Inside a small drone, one part has to roof over the sliding battery, guide it, and carry the main board above it. With the origin on the ground under the craft and y to the tail, the battery is 34 mm wide, starts at y -7.5, leaves through the tail at y 65.5, and has its top at z 30.15. The board's underside is at z 38.2, with 1.9 mm holes at (±12.5, -3.5) and (±12.5, 30), and a push switch on it at (0, 4.7) is pressed with a few newtons. Below, the shell offers seats at (±16.2, -10.7, 30.35), where 1.7 mm screws pass up into cover bosses that end at z 31.5, and at (±22.1, 59.6, 24.4), with pilot holes. Three 0.85 mm motor wires a side cross at x ±18.9, y 43 to 51, z 30.75. Yearly need: 100,000.

I make it an upside-down trough in moulded ABS with 1.15 mm walls. The roof lies 0.2 mm over the battery, and side skirts reach down to z 24.4 with about 0.3 mm of room each side, so they steer the battery as it slides. At the front the skirts are cut away to let the roof lie on its two seats, where the cover's bosses clamp it. At the tail two ears take screws.

Four 3.6 mm bosses rise 6.7 mm to the board. A fifth, plain post stands right under the switch, since a press there would otherwise bend the board between its screws. For the motor wires there are windows at the rear corners, but they start 4 mm above the skirts' lower edge. The skirt runs on below them, so it keeps guiding the battery and holds the wires off all but the top 1.75 mm of its side. That strip is bare in the windows, and the wires pass about 1.5 mm outside it, so their slack must be laid outside the skirt at assembly. Large openings in the roof save mass.

The part in CadQuery (millimetres):

```python
"""Battery tray."""

import math
import cadquery as cq

WALL = 1.15
DRAFT, PIN_DRAFT, SHUT_OFF = 0.8, 0.55, 3
PLAY = 0.2
CORNER_R = 0.6
FOOT_R = 0.35
PILOT = 1.35
CLEAR = 1.9
BOSS = 3.6
PILOT_DEPTH = 5.6
BELLY = 12.5
FORK = 24.4  # shell seam at the tail
PACK_WIDTH = 34
PACK_HEIGHT = 16.4
PACK_FRONT = -7.5
PACK_Z = BELLY + WALL + 0.1
BAY_HALF, BAY_END = PACK_WIDTH / 2 + 0.25, 61
TRAY_Z = PACK_Z + PACK_HEIGHT + PLAY
BULKHEAD = -10.7
WAIST_SCREW = (16.2, BULKHEAD)
TRAY_SCREW = (22.1, 59.6)
BOARD_Z = 38.2
BOARD_SCREWS = [(12.5, -3.5), (12.5, 30)]
SWITCH_Y = 4.7
SIDES = (1, -1)


def tan(degrees):
    return math.tan(math.radians(degrees))


def across(points):
    """A side view (y, z), drawn out along x."""
    return cq.Workplane("YZ").polyline(points).close().extrude(60, both=True)


def peg(d, z0, z1, draft=DRAFT):
    """A round post or hole, d across at z0 and narrowing toward z1."""
    height = abs(z1 - z0)
    return cq.Solid.makeCone(d / 2, d / 2 - height * tan(draft), height, cq.Vector(0, 0, z0), cq.Vector(0, 0, z1 - z0))


def pilot(z0, z1, d=PILOT):
    """A hole that a core pin leaves, from its mouth at z0."""
    return peg(d + abs(z1 - z0) * tan(PIN_DRAFT), z0, z1, PIN_DRAFT)


TRAY_ENDS = (BULKHEAD - 3, BAY_END + 1.3)


def behind_tray():
    back = TRAY_ENDS[1]
    return across([(back, FORK), (back + 40, FORK), (back + 40, FORK + 10), (back - 10 * tan(SHUT_OFF), FORK + 10)])


def tray_body(wall, round_edges=True):
    """The tray as one block, or the room that lies this far inside it and runs on past its ends."""
    (front, back), half, past = TRAY_ENDS, BAY_HALF + 0.1 + WALL - wall, 1 if wall else 0
    y0, y1 = front - past, back + 0.5 + past
    body = (
        cq.Workplane("XY", origin=(0, (y0 + y1) / 2, FORK))
        .rect(2 * half, y1 - y0)
        .extrude(TRAY_Z + WALL - wall - FORK, taper=DRAFT)
    )
    return body.faces(">Z").edges("<X or >X").fillet(WALL * 1.5 - wall) if round_edges else body


def tray_gaps():
    """Windows for the rear arms' wires; the skirts run on under them, to guide the pack and keep the wires off all but the top of its side."""
    height = TRAY_Z + 3 - (FORK + 4)
    size = 14.5 + 2 * height * tan(3)
    return (
        cq.Workplane("XY", origin=(0, 47.25, TRAY_Z + 3))
        .pushPoints([(side * 22.75, 0) for side in SIDES])
        .rect(size, size)
        .extrude(-height, taper=3)
    )


(front, back), top = TRAY_ENDS, TRAY_Z + WALL
nose = cq.Workplane("XY", origin=(0, front - 1, FORK)).box(
    60, PACK_FRONT + 1 - (front - 1), top - FORK, centered=(True, False, False)
)
tray = tray_body(0).union(tray_body(0, False).intersect(nose))

x, y = TRAY_SCREW
ear_x0, ear_x1 = BAY_HALF - 1, x + 2.3
ears = (
    cq.Workplane("XY", origin=(0, 0, FORK))
    .pushPoints([(side * (ear_x0 + ear_x1) / 2, y) for side in SIDES])
    .rect(ear_x1 - ear_x0, 4.8)
    .extrude(WALL)
    .edges("|Z")
    .fillet(1)
)


def ear_foot(edge):
    """The edges in which the ears meet the tray's flanks."""
    c = edge.Center()
    return 18 < abs(c.x) < 19 and y - 2.5 < c.y < y + 2.5 and c.z > FORK + 0.1


tray = tray.union(ears).edges().filter(ear_foot).fillet(FOOT_R)
tray = tray.cut(tray_body(WALL)).cut(tray_gaps()).cut(behind_tray())
tray = tray.cut(
    across([(front - 1, FORK - 1), (PACK_FRONT + 4, FORK - 1), (PACK_FRONT + 1, TRAY_Z), (front - 1, TRAY_Z)])
)

board_screws = [(side * sx, sy) for sx, sy in BOARD_SCREWS for side in SIDES]
tray = (
    tray.union(cq.Workplane("XY").pushPoints(board_screws).eachpoint(peg(BOSS, BOARD_Z, top - 0.5, -DRAFT)))
    .union(cq.Workplane("XY").pushPoints([(0, SWITCH_Y)]).eachpoint(peg(2.2, BOARD_Z, top - 0.5, -DRAFT)))  # backs the board under the switch
    .edges("%CIRCLE")
    .filter(lambda edge: abs(edge.Center().z - top) < 1e-3)
    .fillet(CORNER_R)
    .cut(cq.Workplane("XY").pushPoints(board_screws).eachpoint(pilot(BOARD_Z, BOARD_Z - PILOT_DEPTH - 0.2)))
)

windows = (
    cq.Workplane("XY", origin=(0, 0, FORK - 1))
    .pushPoints([(-7.5, 17), (7.5, 17)])
    .rect(12.5, 19)
    .pushPoints([(0, -2.5)])
    .rect(18, 7.5)
    .pushPoints([(0, 46)])
    .rect(22, 25)
    .extrude(top + 2 - FORK)
    .edges("|Z")
    .fillet(2)
)
screw_holes = (
    cq.Workplane("XY", origin=(0, 0, FORK - 1))
    .pushPoints([(side * sx, sy) for sx, sy in (WAIST_SCREW, TRAY_SCREW) for side in SIDES])
    .circle(CLEAR / 2)
    .extrude(top + 2 - FORK)
)

result = tray.cut(windows).cut(screw_holes)
```
